- Works in the oil cylinder that balances a robot arm, pulling the rod inward.
- Rod: 40 mm, with a shoulder, then 4 mm of relief and 24 mm of M24 × 2 thread. The shoulder is the datum.
- Barrel: honed bore of 56 mm, stroke 225 mm.
- Oil at 250 bar on the rod's side, air on the other; the pull is 30 kN and never reverses.
- Seal: U-cup 46 × 56 × 7.5 mm. Guide: split ring 53 × 56 × 9.5 mm.
- No oil may creep past along the thread.
- It must be possible to tighten it from the air side.
- 2,000 a year.

Oil always pushes this piston off the rod's shoulder. It also gets under the shoulder, as far as the inner wall of the O-ring's groove, 29 mm across. So the joint must stay shut under more than the pull: 25 MPa on the ring between 29 and 56 mm, 1,800 mm², make 45 kN. The piston screws onto the M24 × 2 thread and is tightened to about 60 kN, a third more than that load. An O-ring in its front face lies under the 40 mm shoulder and stops oil before it reaches the thread.

It is 28 mm long, just the length of thread and relief. That holds both grooves: the guide ring nearest the oil, and behind it the U-cup, in a groove 8 mm wide. The body is 55.5 mm across, 0.25 clear of the bore all round, so only ring and seal touch the barrel.

Ductile iron is strong enough for the thread and turns cleanly. Every feature but the spanner holes runs round the axis, so it is a lathe part. Four 5 mm holes on a 35 circle in the rear face take a pin spanner.

CAD program (FreeCAD, mm):

```python
"""Piston."""

import math
import FreeCAD as App
import Part
from FreeCAD import Vector


def polar(radius, angle):
    return radius * math.cos(math.radians(angle)), radius * math.sin(math.radians(angle))


def circle_of(count, d, start=0.0):
    return tuple(polar(d / 2, start + 360 * k / count) for k in range(count))


def rod(d, z0, z1, x=0, y=0):
    return Part.makeCylinder(d / 2, z1 - z0, Vector(x, y, z0))


def sleeve(d, bore, z0, z1):
    return rod(d, z0, z1).cut(rod(bore, z0, z1))


THIN_CORD = 2
FACE_RINGS = {"Rod": 30}  # bores of the O-rings in joint faces


def face_groove(ring):
    """It squeezes its O-ring by a fifth."""
    middle = FACE_RINGS[ring] + THIN_CORD
    return sleeve(middle + 1.5 * THIN_CORD, middle - 1.5 * THIN_CORD, -0.8 * THIN_CORD, 0)


lead = 0.5
BARREL_BORE = 56
ROD_THREAD = (24, 2)
PISTON_LONG = 28
PISTON_SEAL = (46, BARREL_BORE, 7.5)
PISTON_SEAL_AT = -23
RELIEF = 4
RELIEF_D = 25
GUIDE_RING, GUIDE_RING_AT = (53, BARREL_BORE - 0.06, 9.5), -12.2  # it keeps the piston off the bore

# outside, every sharp edge chamfered
blank = rod(BARREL_BORE - 0.5, -PISTON_LONG, 0)
blank = blank.makeChamfer(lead, [e for e in blank.Edges if isinstance(e.Curve, Part.Circle)])

# bore
bore = [
    rod(ROD_THREAD[0], -PISTON_LONG, 0),
    rod(RELIEF_D, -RELIEF, 0),
    Part.makeCone(RELIEF_D / 2, RELIEF_D / 2 + lead, lead, Vector(0, 0, -lead)),
]

# grooves
grooves = [
    sleeve(2 * PISTON_SEAL[0], PISTON_SEAL[0], PISTON_SEAL_AT, PISTON_SEAL_AT + 8),
    sleeve(2 * GUIDE_RING[0], GUIDE_RING[0], GUIDE_RING_AT, GUIDE_RING_AT + GUIDE_RING[2] + 0.2),
]

# 60 kN in the thread keep the rod's shoulder shut on the O-ring
seats = [face_groove("Rod")]

# pin spanner
pin_holes = [rod(5, -PISTON_LONG, -PISTON_LONG + 7, x, y) for x, y in circle_of(4, 35)]

shaft = blank
for tool in bore + grooves + seats + pin_holes:
    shaft = shaft.cut(tool)

result = shaft.removeSplitter()
Part.show(result)
```
